We need the core of a dummy solar array for a rover: 700 x 425 mm with 8 mm corners over its foil, which is 0.1 mm thick on faces and edges. No cells, but it must look solid and stay flat.

Datum: the hinge line, 18 mm above the lower edge, and the panel's upright centre line. Two hinges clamp the core between 52 mm wide plates at ±200 mm, each with four M4 screws 18 mm either side of that and 7 and 33 mm up. Stiffening ribs are screwed on through the core with 2.9 mm screws: at ±200 mm, 66, 226 and 386 mm up, and at -150, 0 and 150 mm, 212 mm up. People fold it by hand. The hinges hold it at any angle if the core stays under 1.5 kg. Two a year, used outdoors.

A 2 mm aluminium sheet of this size already weighs 1.6 kg and is limp between ribs. Plywood 10 mm thick is much stiffer and cheap, and a laser cuts it without a tool. Solid, it would weigh about 1.9 kg at 0.65 g/cm³, so it gets eight windows, all 140 mm high, four 80 mm wide and four 150 mm. They take out 43% of the area and bring it to about 1.1 kg. The foil hides them.

What remains follows the loads. Strips 63 mm wide run up behind the hinges and upright ribs, a 40 mm strip lies behind the cross rib, and 70 mm is left along the lower edge for the hinge plates.

The board is cut 0.1 mm small on every edge for the foil. Eight 4.5 mm holes for the hinges and nine of 3.4 mm for the ribs are drilled in a jig. The foil also covers the outer cut edges, which would otherwise take up water, but it does not seal them: the foils of the two faces leave a seam of 0.3 mm along the middle of the edge, and the walls of all 17 holes stay uncovered. Bare wood would take up water there, and the core would swell and warp outdoors. So once the holes are drilled, every cut edge and hole wall gets two coats of exterior varnish, left to dry before the foil goes on. They add less than 0.1 mm to each wall, so the M4 and 2.9 mm screws still pass their holes, and less than 10 g in all. The foil is then opened at the holes with a knife, as a drill could bare the wood again.

CAD program (build123d, mm):

```python
"""Panel board. The origin is the middle of the panel, 194.5 above the hinge line; y points up, and z runs through the thickness toward the ribs."""

from build123d import *

CLEAR = {3: 3.4, 4: 4.5, 5: 5.5, 6: 6.6, 8: 8.4}  # clearance holes by thread
FILM = 0.1
PANEL_L = 700
PANEL_H = 425
PANEL_CORNER = 8
BOARD_T = 10
PANEL_DROP = 18
RIB_PITCH = 400
CROSS_RIB_Z = 212
RIB_SCREWS, CROSS_RIB_SCREWS = (66, 226, 386), (-150, 0, 150)  # from behind
WING_H = 46
WING_TOP = 43
WING_HOLES = (36, 26)
PANEL_MID = PANEL_H / 2 - PANEL_DROP
BASE = (Align.CENTER, Align.CENTER, Align.MIN)


def grid_of(length, width, x=0, y=0):
    return [(x + a * length / 2, y + b * width / 2) for a in (-1, 1) for b in (-1, 1)]


WING_SCREWS = grid_of(*WING_HOLES, 0, WING_TOP - WING_H / 2)
LEAF_SCREWS = [(way * RIB_PITCH / 2 + x, z) for way in (-1, 1) for x, z in WING_SCREWS]
PANEL_SCREWS = [(way * RIB_PITCH / 2, z) for way in (-1, 1) for z in RIB_SCREWS] + [(x, CROSS_RIB_Z) for x in CROSS_RIB_SCREWS]
PANEL_HOLES = [(x, z - PANEL_MID, CLEAR[4]) for x, z in LEAF_SCREWS] + [(x, z - PANEL_MID, CLEAR[3]) for x, z in PANEL_SCREWS]


def holes(places, d, start, end, plane=Plane.XY):
    """Holes square to a plane, from start to end above it."""
    with Locations(*[plane * Pos(x, y, start) for x, y in places]):
        Cylinder(d / 2, end - start, align=BASE, mode=Mode.SUBTRACT)


def plate_outline(length, width, openings, y=0, corner=0):
    """A rectangle, y off the origin, with round openings (x, y, diameter)."""
    with BuildSketch() as sketch:
        with Locations((0, y)):
            RectangleRounded(length, width, corner) if corner else Rectangle(length, width)
        for x, up, d in openings:
            with Locations((x, up)):
                Circle(d / 2, mode=Mode.SUBTRACT)
    return sketch.sketch


def panel_outline(grow):
    return plate_outline(PANEL_L + 2 * grow, PANEL_H + 2 * grow, [], corner=PANEL_CORNER + grow)


def panel_board_outline():
    bays = [(-RIB_PITCH / 2 - 70, 80), (-RIB_PITCH / 4 + 8, 150), (RIB_PITCH / 4 - 8, 150), (RIB_PITCH / 2 + 70, 80)]  # middle, width
    rib = CROSS_RIB_Z - PANEL_MID
    with BuildSketch() as sketch:
        add(panel_outline(-FILM))
        for x, width in bays:  # windows under the film
            for low, high in ((-PANEL_H / 2 + 70, rib - 20), (rib + 20, PANEL_H / 2 - 35)):
                with Locations((x, (low + high) / 2)):
                    RectangleRounded(width, high - low, 10, mode=Mode.SUBTRACT)
    return sketch.sketch


# after drilling, all cut edges and hole walls get two coats of exterior varnish, before the foil goes on
with BuildPart() as board:
    extrude(panel_board_outline(), BOARD_T)
    for x, y, d in PANEL_HOLES:
        holes([(x, y)], d, 0, BOARD_T)

result = board.part
```
